Fixed half of a phone clamp on a toy-sized car's mast; 300 a year. Origin: swivel axis on the mast's rear face, x rearward, y right, z up.

- Swivel: an M6 bolt from the front ends at x 6, in a nut 10 across flats, x 3 to 6. A rubber ring, 18.5 outside, 10.5 inside, 1.5 thick, must alone touch the mast.
- Phone: front face at x 17.9, 8 thick. Its right pad, 14.5 x 28, is backed at y 38.7.
- The moving jaw travels 30 mm along y on two 4 mm rods at x 10.7, z ±10.5. Closed, the rods reach y 29.8.
- An M5 screw at x 10.7, z 0 reaches y 24.1. Its brass nut, 8 long, needs a 6.4 hole from y -16.7. A 7 mm clip goes on its tip after assembly. Another clip must stop against the body at y -19.7.
- A 1/4-20 tripod thread, reachable from outside.

Grip 100 N; bolt pull 250 N.

Bores from three sides and open slots would need several machining set-ups. Sintered PA12 gives them in one piece without supports, with the rods' bores upright.

A bar 12.6 mm thick and 32 high carries an 8 mm jaw. The rods slide in bores 20 mm long. The phone presses 11.2 mm behind them, so the jaw would jam only at a friction above 20 / (2 x 11.2) = 0.89; steel on nylon stays well below. The upper bore is a slot, 0.6 mm longer in height, so small errors in the rods' spacing can't bind them.

Beyond the bores, pockets for the rods and screw open toward the phone, and the tip's clip is fitted through the middle one. The swivel's nut goes in from the same side.

The boss stands 0.3 mm off the mast, with the ring in a groove, so only rubber makes the friction. The tripod thread is a heat-set insert in the jaw's outer face, with 1.5 mm of nylon left behind its hole.

CAD program (FreeCAD, mm):

```python
"""Clamp body."""

import math

import FreeCAD as App
import Part
from FreeCAD import Vector

SIDES = (-1, 1)
AFT = Vector(1, 0, 0)
ACROSS = Vector(0, 1, 0)
UP = Vector(0, 0, 1)
LEAD_IN = 0.4
PRESS = 0.08  # interference of press fits in plastic
NUT_PLAY = 0.2
SWIVEL_HOLE = 6.4
SWIVEL_NUT = (10, 3)
SWIVEL_NUT_X = 3
RING_D, RING_BORE, RING_PLAY, RING_SQUEEZE, BOSS_GAP = 18.5, 10.5, 0.6, 0.15, 0.3  # rubber friction ring in the clamp's boss
RUBBER_T = 1.5
CLAMP_BOSS_D, CLAMP_BOSS_L, CLAMP_BAR_T, CLAMP_H, JAW_L, JAW_T = 21, 5.3, 12.6, 32, 28.5, 8
PHONE_W = 75
PAD_SQUEEZE = 0.3
JAW_Y = PHONE_W / 2 + RUBBER_T - PAD_SQUEEZE
JAW_TRAVEL = 15  # each way: phones of 60 to 90
JAW_HEEL = 3  # deepens the rods' seats
LEAD_X = 10.7
LEAD_SLOT_W = 8
LEAD_CLIP, STOP_CLIP = (4, 9, 0.7), (3.2, 7, 0.6)  # DIN 6799
LEAD_NUT_D, LEAD_NUT_MOUTH, LEAD_NUT_L, LEAD_NUT_SUNK = 6.4, 7.4, 8, 3  # M5 heat-set insert: its hole, and the way in for its 7.1 knurl
LEAD_TIP = 2.2
LEAD_PLAY = 0.3
LEAD_CLIP_AT = JAW_T + JAW_HEEL + LEAD_PLAY  # from the jaw's outer face
BAR_END = LEAD_CLIP_AT + LEAD_CLIP[2] + JAW_TRAVEL - JAW_Y - JAW_T
STOP_CLIP_AT = BAR_END + LEAD_NUT_SUNK + LEAD_NUT_L + JAW_TRAVEL + JAW_Y + JAW_T
LEAD_L = STOP_CLIP_AT + STOP_CLIP[2] + LEAD_TIP
ROD_D, ROD_L, ROD_Z, ROD_SEAT, ROD_GUIDE, ROD_PLAY = 4, 60, 10.5, 9.5, 20, 0.4
ROD_START = JAW_T + JAW_HEEL - ROD_SEAT
TRIPOD_X, TRIPOD_D, TRIPOD_L = 21, 8.5, 6  # 1/4-20 UNC tripod insert
TRIPOD_HOLE, TRIPOD_RIM = 8, 1.5  # the heat-set insert's hole, which its knurl melts into, and the mouth that takes its rim
JAW_MARK_D = 9  # round recess in the fixed jaw, in line with the lead screw


def insert_pocket(d, length, tip, room):
    """The seat of a heat-set insert below z = 0, with its lead-in and room for the screw's tip."""
    seat = Part.makeCylinder(d / 2, length, Vector(0, 0, -length))
    screw = Part.makeCylinder(tip / 2, room, Vector(0, 0, -room))
    lead_in = Part.makeCone(d / 2, d / 2 + 0.3, 0.3, Vector(0, 0, -0.3))
    return seat.multiFuse([screw, lead_in]).removeSplitter()


def nut_pocket(flats, depth):
    """A hexagon below z = 0, its corners along x."""
    r = (flats + NUT_PLAY) / 2 / math.cos(math.pi / 6)
    points = [Vector(r * math.cos(i * math.pi / 3), r * math.sin(i * math.pi / 3), 0) for i in range(6)]
    return Part.Face(Part.makePolygon(points + points[:1])).extrude(Vector(0, 0, -depth))


def jaw_plate():
    """A jaw with a rounded tip, in the clamp's frame: the origin is on the swivel's axis, on the mast."""
    jaw = Part.makeBox(JAW_L, JAW_T, CLAMP_H, Vector(CLAMP_BOSS_L, JAW_Y, -CLAMP_H / 2))
    tip = [e for e in jaw.Edges
           if e.CenterOfMass.x > CLAMP_BOSS_L + JAW_L - 0.01 and e.CenterOfMass.y > JAW_Y + JAW_T - 0.01]
    return jaw.makeFillet(4.5, tip)


def rounded_pocket(x, y_start, y_end, z, width, radius):
    """A pocket along y that is open towards +x, with rounded corners."""
    pocket = Part.makeBox(CLAMP_BAR_T, y_end - y_start, width, Vector(x, y_start, z - width / 2))
    return pocket.makeFillet(radius, [e for e in pocket.Edges if e.BoundBox.XLength > 1])


outside = JAW_Y + JAW_T
nut, rod_end, tip_end = BAR_END + LEAD_NUT_SUNK, ROD_START + ROD_L + JAW_TRAVEL + 2 - outside, LEAD_L + JAW_TRAVEL + 2 - outside

body = Part.makeBox(CLAMP_BAR_T, outside - BAR_END, CLAMP_H, Vector(CLAMP_BOSS_L, BAR_END, -CLAMP_H / 2))
body = body.fuse(jaw_plate()).removeSplitter()
body = body.makeChamfer(0.5, [e for e in body.Edges if abs(e.CenterOfMass.z) > CLAMP_H / 2 - 0.01])
boss = Part.makeCylinder(CLAMP_BOSS_D / 2, CLAMP_BOSS_L - BOSS_GAP, Vector(BOSS_GAP, 0, 0), AFT)
body = body.fuse(boss).removeSplitter()

# seat of the friction ring, which alone bears on the mast
ring_depth = RUBBER_T - RING_SQUEEZE
ring = Part.makeCylinder((RING_D + RING_PLAY) / 2, ring_depth, Vector(0, 0, 0), AFT)
ring = ring.cut(Part.makeCylinder((RING_BORE - RING_PLAY) / 2, ring_depth, Vector(0, 0, 0), AFT))
body = body.cut(ring)

# the swivel's nut goes in from behind
back = CLAMP_BOSS_L + CLAMP_BAR_T
swivel_nut = nut_pocket(SWIVEL_NUT[0], back - SWIVEL_NUT_X)
swivel_nut.Placement = App.Placement(Vector(back, 0, 0), App.Rotation(ACROSS, UP, AFT))
body = body.cut(swivel_nut)
body = body.cut(Part.makeCylinder(SWIVEL_HOLE / 2, back, Vector(0, 0, 0), AFT))

# mouth and seat of the lead nut
mouth, seat = LEAD_NUT_MOUTH / 2, LEAD_NUT_D / 2
profile = Part.makePolygon([
    Vector(LEAD_X, BAR_END, 0),
    Vector(LEAD_X + mouth, BAR_END, 0),
    Vector(LEAD_X + mouth, nut - LEAD_IN, 0),
    Vector(LEAD_X + seat, nut, 0),
    Vector(LEAD_X + seat, nut + LEAD_NUT_L, 0),
    Vector(LEAD_X, nut + LEAD_NUT_L, 0),
    Vector(LEAD_X, BAR_END, 0),
])
body = body.cut(Part.Face(profile).revolve(Vector(LEAD_X, 0, 0), ACROSS, 360))

# slot for the screw's tip, through which its clip is fitted
body = body.cut(rounded_pocket(LEAD_X - LEAD_SLOT_W / 2, nut + LEAD_NUT_L - 0.5, tip_end - 0.5, 0, LEAD_SLOT_W, 0.5))

# countersunk bores for the rods
bore = (ROD_D + ROD_PLAY) / 2
sink = ROD_D / 2 + 0.7
for s in SIDES:
    body = body.cut(Part.makeCone(sink, 0, sink, Vector(LEAD_X, BAR_END, s * ROD_Z), ACROSS))
body = body.cut(Part.makeCylinder(bore, ROD_GUIDE + 2, Vector(LEAD_X, BAR_END, -ROD_Z), ACROSS))

# the upper bore is a slot, so that the rods can't jam
low, high = ROD_Z - 0.3, ROD_Z + 0.3
a = Vector(LEAD_X + bore, BAR_END, low)
b = Vector(LEAD_X + bore, BAR_END, high)
c = Vector(LEAD_X - bore, BAR_END, high)
d = Vector(LEAD_X - bore, BAR_END, low)
slot = Part.Wire([
    Part.LineSegment(a, b).toShape(),
    Part.Arc(b, Vector(LEAD_X, BAR_END, high + bore), c).toShape(),
    Part.LineSegment(c, d).toShape(),
    Part.Arc(d, Vector(LEAD_X, BAR_END, low - bore), a).toShape(),
])
body = body.cut(Part.Face(slot).extrude(Vector(0, ROD_GUIDE + 2, 0)))

# pockets for the rods' ends
for s in SIDES:
    body = body.cut(rounded_pocket(LEAD_X - ROD_D / 2 - 1, BAR_END + ROD_GUIDE, rod_end, s * ROD_Z, ROD_D + 2.4, 1))

tripod = insert_pocket(TRIPOD_D - PRESS, TRIPOD_RIM, 6.6, TRIPOD_L + 0.5)
tripod.Placement = App.Placement(Vector(TRIPOD_X, outside, 0), App.Rotation(UP, ACROSS))
body = body.cut(tripod)
body = body.cut(Part.makeCylinder(TRIPOD_HOLE / 2, TRIPOD_L, Vector(TRIPOD_X, outside - TRIPOD_L, 0), ACROSS))
body = body.cut(Part.makeCylinder(JAW_MARK_D / 2, 0.3, Vector(LEAD_X, outside - 0.3, 0), ACROSS))

result = body.removeSplitter()
Part.show(result)
```
